Over a window of 164 × 74 mm in the ceiling of a food cabinet, a cover has to enclose a 40 W lamp and carry a heater box of about 0.5 kg. From the window's centre on the ceiling's upper face, the lamp's M10 threaded tube passes the cover at x = 85, z = 18 mm along x; the bulb is 48 mm across, ends at x = -30 and is changed from below by unscrewing it 24 mm along its axis. The heater box rests at z = 48 on 4.2 mm screws that come up from below at x = ±48, y = 27; other units leave the space from y = -42 to 58 free; it gets hot from both sides, and 2,000 are made a year.

Heat from lamp and heater rules out plastic, so this is 0.91 mm 304 stainless, laser cut and folded from one blank into a box that is open below.

It is 170 × 80 × 48 mm. The length puts one end wall at x = 85, where a 10.4 mm hole takes the lamp's tube, and leaves 54 mm beyond the bulb, over twice the 24 mm that unscrewing needs. Inside, the bulb has 15 mm of air on each side and 5 mm above.

The flat top is the seat for the heater box. Two 4.5 mm holes let its screws through, and they can be reached through the window before the lamp is in.

A 14 mm foot at each end lies flat on the ceiling for spot welding, outside the window. The long sides stop 0.2 mm above the ceiling, so the box sits on its feet and doesn't rock.

The model, in OpenSCAD:

```openscad
// Lamp housing.

$fn = 96;

T = 0.91;  // folded sheet
BEND_R = 1;
CLEAR = 4.5;
FLANGE = 14;
SEAM = 0.2;
HOUSING = [170, 80, 48];
LAMP_Z = 18;
NIPPLE_D = 10;
BOX_Y = 7;
BOX_SCREW = [48, 20];
SIDES = [-1, 1];
EPS = 0.01;

function heading(a, b) = atan2(b.y - a.y, b.x - a.x);
function left(angle) = [-sin(angle), cos(angle)];

// The arc at corner p, on the face that lies depth to the left of the line a-p-b.
function bend_arc(a, p, b, depth, t, radius) =
    let (
        start = heading(a, p),
        turn = atan2(cross(p - a, b - p), (p - a) * (b - p)),
        s = sign(turn),
        line_r = s > 0 ? radius + t : radius,
        centre = p + s * line_r * (left(start) + left(start + turn)) / (1 + cos(turn)),
        r = line_r - s * depth,
        steps = ceil($fn * abs(turn) / 360)
    )
    [for (i = [0 : steps]) centre - s * r * left(start + turn * i / steps)];

// One face of the sheet, from end to end.
function sheet_face(points, depth, t, radius) =
    let (n = len(points) - 1)
    [
        points[0] + depth * left(heading(points[0], points[1])),
        for (i = [1 : n - 1])
            each bend_arc(points[i - 1], points[i], points[i + 1], depth, t, radius),
        points[n] + depth * left(heading(points[n - 1], points[n]))
    ];

// A strip of sheet, centred on the XY plane, that lies to the left of the line through points.
module folded(points, width, t = T, radius = BEND_R) {
    line = sheet_face(points, 0, t, radius);
    other = sheet_face(points, t, t, radius);
    linear_extrude(height = width, center = true)
        polygon(concat(line, [for (i = [len(other) - 1 : -1 : 0]) other[i]]));
}

BOX_SCREWS = [for (s = SIDES) [s * BOX_SCREW.x, BOX_SCREW.y]];

// A box that is open below, with a foot at each end.
module footed_box(length, width, height) {
    x = length / 2;
    y = width / 2;
    bend = 2 * (T + BEND_R);

    // ends
    rotate([90, 0, 0])
        folded([[x + FLANGE, T], [x, T], [x, height],
                [-x, height], [-x, T], [-x - FLANGE, T]], width - bend);

    // sides
    rotate([90, 0, 90])
        folded([[y, SEAM], [y, height], [-y, height], [-y, SEAM]], length - bend);
}

module nipple_hole() {
    translate([HOUSING.x / 2 - 2 * T, 0, LAMP_Z])
        rotate([0, 90, 0])
            cylinder(d = NIPPLE_D + 0.4, h = 2 * T + EPS);
}

module screw_holes() {
    translate([0, BOX_Y, HOUSING.z - 2 * T])
        for (p = BOX_SCREWS)
            translate(p)
                cylinder(d = CLEAR, h = 2 * T + EPS);
}

module housing() {
    difference() {
        footed_box(HOUSING.x, HOUSING.y, HOUSING.z);
        nipple_hole();
        screw_holes();
    }
}

housing();
```
